A shelf scanning robot has nine cameras and depth sensors on the inside of one folded aluminium wall, 2.28 mm thick. This spacer sets each one's distance and angle.

Datum: the wall's inner face, at the unit's centre.

- Unit: body 29 mm wide across its line of sight and at least 29 mm long, edges chamfered 1 or 2 mm. Its line of sight must run 42.5 mm from the wall.
- Two M3 threads in the unit, at (-8, -8) and (8, 8) mm. Long screws come through the wall.
- Two 3 × 8 mm dowels, at (-8, 8) and (8, -8) mm, set the angle in the wall. The first is pressed into a round hole; the second stands in a slot, 3.15 mm wide, that points at the first.
- The unit may turn by no more than 0.2 degrees in its holder, and must be replaceable without a new adjustment.
- Each unit gives off up to 3 W and has no fan.
- Quantity: 1,800 a year.

Half the unit's width is 14.5 mm, so the spacer must be 28 mm high. Screws in clearance holes can't hold an angle. Two cheeks, 3 mm thick and 4 mm high, do that instead: they stand 29.04 mm apart and guide the unit over 26 mm. The play of 0.04 mm lets it turn by 0.04 / 26, or 0.09 degrees, to either side. From stop to stop that is 0.18 degrees, and 0.2 are allowed. At 29.06 mm apart it would be 0.26, so the cheeks may be milled up to 0.02 mm closer, but no wider. A new unit slides into the same place.

The angle depends on dowel holes and cheeks being true to each other. The block is milled from 6061-T6 flat bar, with dowel holes and outline cut in one set-up; the outline then locates it for the cheeks.

The dowel holes are 0.02 mm under size for a press fit, and 7 mm deep. The wall's slot spares the second dowel an exact pitch, but lets the block sit up to 0.075 / 22.6, or 0.19 degrees, off. With the screws out, only the first dowel's press fit keeps the block from turning, so it must not be knocked while a unit is changed. The screws get 3.4 mm holes on the other diagonal.

Aluminium also leads the heat away: 3 W through 28 mm of a 26 × 35 mm block costs less than 1 degree.

CAD program (CadQuery, mm):

```python
"""Camera block. The unit's seat is at z = 0 and the wall's inner face at z = 28; x runs along the line of sight."""

import cadquery as cq

CLEAR = {2.9: 3.2, 3: 3.4, 4: 4.5, 5: 5.5, 6: 6.6, 8: 9}
CAMERA = 29
CAMERA_BLOCK = (26, 28)
CAMERA_HOLES, BLOCK_PINS, BLOCK_PIN, BLOCK_CHEEK = [(-8, -8), (8, 8)], [(-8, 8), (8, -8)], (3, 8), (3, 4)
PIN_PRESS = 0.02  # dowel holes are reamed so much under

CAMERA_SLOT, PIN_DEPTH = CAMERA + 0.04, 7  # with 0.06 of play the unit would turn by more than 0.2 degrees

(side, high), (wide, tall) = CAMERA_BLOCK, BLOCK_CHEEK

slot = cq.Workplane("XY", origin=(0, 0, -tall)).rect(2 * side, CAMERA_SLOT).extrude(tall)

spacer = (
    cq.Workplane("XY", origin=(0, 0, -tall))
    .rect(side, CAMERA + 2 * wide)
    .extrude(high + tall)
    .edges("|Z")
    .fillet(2)
    .cut(slot)
    .faces(">Z")
    .workplane(origin=(0, 0, high))
    .pushPoints(CAMERA_HOLES)
    .hole(CLEAR[3])
    .faces(">Z")
    .workplane(origin=(0, 0, high))
    .pushPoints(BLOCK_PINS)
    .circle((BLOCK_PIN[0] - PIN_PRESS) / 2)
    .cutBlind(-PIN_DEPTH)
)

result = spacer
```
